Two bought roller discs are joined by this part into one double omni wheel, with their rollers staggered by half a pitch so that one row always touches the floor. From the wheel's middle plane, the discs' facing sides lie 3 mm out each way; each disc is 12 mm thick, with ten rollers, an 8 mm bore and eight 3.4 mm holes on a 16 mm circle, and is held by two M3 screws from its own outer side. A flanged bush sits in each bore, its 9.5 mm flange, 1.2 mm thick, to be trapped on the inner side, and both run on a fixed 6.29 mm axle; a drop off a sill brings 66 N, and the yearly need is four.

Each disc is screwed on from its own side, so the threads have to be in the middle. A turned ring of 6061-T6, 6 mm thick, gives every M3 screw 6 mm of thread, twice its diameter.

The four tapped holes are a quarter turn apart on the 16 mm circle. One disc uses one opposite pair and the other disc the other pair, turned by 90 degrees. With rollers every 36 degrees, that is two and a half pitches, which is the stagger wanted.

A recess on each face, 9.6 mm across and 1.2 mm deep, takes a bush's flange level with the surface, so the disc traps it without a further part. Between the recesses a web of 3.6 mm remains, with a 7 mm bore that stays clear of the axle. The 23 mm outside leaves 2 mm of metal beyond the screw holes.

The part in build123d (millimetres):

```python
"""Omni spacer."""

from math import cos, radians, sin
from build123d import *

LEAD_IN, EDGE_BREAK = 0.5, 0.3
DISC_CIRCLE = 16
SPACER_D, SPACER_T, SPACER_BORE = 23, 6, 7
FLANGE_D = 9.5
FLANGE_T = 1.2
FLANGE_PLAY = 0.1


def polar(radius, angle):
    return radius * cos(radians(angle)), radius * sin(radians(angle))


def round_edges(part, radius):
    return part.edges().filter_by(GeomType.CIRCLE).filter_by(lambda edge: abs(edge.radius - radius) < 1e-6)


SPACER_HOLES = [polar(DISC_CIRCLE / 2, 90 * k) for k in range(4)]

with BuildPart() as spacer:
    Cylinder(SPACER_D / 2, SPACER_T)
    Hole(SPACER_BORE / 2)
    chamfer(round_edges(spacer, SPACER_D / 2), LEAD_IN)
    with Locations((0, 0, SPACER_T / 2), (0, 0, -SPACER_T / 2)):
        Hole((FLANGE_D + FLANGE_PLAY) / 2, FLANGE_T)
    chamfer(round_edges(spacer, (FLANGE_D + FLANGE_PLAY) / 2).sort_by(Axis.Z)[::3], EDGE_BREAK)
    with Locations(SPACER_HOLES):
        Hole(3 / 2)

result = spacer.part
```
